A pool robot's dirt container is pulled straight up out of the hull by one wet hand, sometimes while still full of water. It needs something to hold.

Datum: the line through two 3.2 mm holes in the container's opposite side walls.
- The walls are polypropylene, 2 mm thick. Their inner faces are 237.0 mm apart on that line and close in by 0.6° a side downward.
- The holes take ST2.9 × 9.5 screws from outside.
- The closed lid has a rib 5 mm behind the line, which ends 12.7 mm above it.
- Load: 35 N at first, less as the water drains through the filter.
- Chlorinated water; it must not rust or splinter.
- 20,000 a year.

A straight bar between the walls does the job, and a bar needs no mould. I saw it from 3/8 inch acetal rod, 9.525 mm, and drill both ends in a jig. Moulded solid at that thickness it would cool slowly and sink.

Its length is 236.8 mm. The walls close in downward, so the rod's lower edge decides, and there it has less than 0.1 mm to spare. Each end has a 2.3 mm pilot, 9 mm deep, for its screw.

Lifted at the middle with 35 N, the bending moment is 35 × 237 / 4 = 2,070 N mm, or 24 MPa in the rod, well under acetal's strength. It gives by up to 9 mm at first, which a user will feel. A thicker rod would cure that, but the load drains away in moments and the rod recovers. Its top lies about 8 mm lower than the lid's nearest rib.

CAD program (build123d, mm):

```python
"""Basket handle."""

from math import radians, tan
from build123d import *

SIDES = (1, -1)
DRAFT = 1
LEAST_DRAFT = 0.6
SMALL_PILOT = 2.3
BASKET_X = 121
BASKET_WALL = 2
HANDLE_D, HANDLE_AT, HANDLE_PILOT = 9.525, (185, 156), 9


def lean(length, angle=DRAFT):
    return abs(length) * tan(radians(angle))


class Boss(BasePartObject):
    """A round feature, d across at z0, that narrows by its draft on the way to z1; lead chamfers a bore's mouth or a spigot's end."""

    def __init__(self, d, z0, z1, draft=DRAFT, mode=Mode.ADD, lead=0):
        base = Plane((0, 0, z0), x_dir=(1, 0, 0), z_dir=(0, 0, z1 - z0))
        length = abs(z1 - z0)
        body = Solid.make_cone(d / 2, d / 2 - lean(length, draft), length, base) if draft else Solid.make_cylinder(d / 2, length, base)
        if lead and mode == Mode.SUBTRACT:
            body += Solid.make_cone(d / 2 + lead, d / 2 - lead, 2 * lead, base)
        elif lead:
            body = body.chamfer(lead, None, body.edges().sort_by(Axis(base.origin, base.z_dir))[-1:])
        super().__init__(body, mode=mode)


HANDLE_X = round(BASKET_X - BASKET_WALL - lean(205 - HANDLE_AT[1] + HANDLE_D / 2, LEAST_DRAFT), 1)

with BuildPart() as handle:
    Boss(HANDLE_D, -HANDLE_X, HANDLE_X, 0)
    for s in SIDES:
        Boss(SMALL_PILOT, s * HANDLE_X, s * (HANDLE_X - HANDLE_PILOT), 0, Mode.SUBTRACT)

result = handle.part
```
